A heated sleeve holds hot nylon powder, and its rear wall is split by a slot through which a lift's arm moves up and down; one of these pieces lags the wall on each side of the slot, 600 a year. From the slot's centreline, the wall's outer face and the sleeve's foot: a 1.5 mm heater mat at 180 °C covers 56 to 166 mm across and 10 to 581 mm up, and its lead tab runs down to 8 mm below the foot; the side lagging begins at 178.5 mm, and a rim lies 591 mm up. The arm's flange sweeps out to 37 mm, and behind it the lift's carriage, 85 mm to either side, passes 33 mm from the wall.

The carriage sets the thickness. It passes 33 mm from the wall and the mat takes 1.5 mm, so a 25 mm board leaves 6.5 mm of running clearance. I use ceramic fibre board, which is stiff enough not to sag into the carriage's way and can be bonded straight onto the mat.

Across, the board runs from 46 to 176 mm. It overlaps the mat by 10 mm on both sides, stays 9 mm clear of the arm's flange and stops 2.5 mm short of the side lagging.

It's 590 mm tall, from the sleeve's foot to 1 mm under the rim, which also covers the mat's upper and lower ends and leaves only the last 8 mm of its lead tab bare. The result is a plain rectangle, 130 × 590 × 25 mm, sawn from 25 mm board; a laser would only fuse the fibres at this thickness. The dust harms the lungs, so it's sawn under extraction and with a mask. The same board fits either side of the slot.

The part in FreeCAD (millimetres):

```python
"""Sleeve rear insulation.

x = 0 is the board's middle, 111 mm from the slot's centreline; y = 0 is the wall's outer face;
z = 0 lies 425 mm below the sleeve's foot.
"""

import FreeCAD as App
import Part
from FreeCAD import Vector

RIM_Z = 1016
SLEEVE_FOOT = 425
MAT = 1.5
JACKET = 25

result = Part.makeBox(130, JACKET, RIM_Z - 1 - SLEEVE_FOOT, Vector(-65, MAT, SLEEVE_FOOT))
Part.show(result)
```
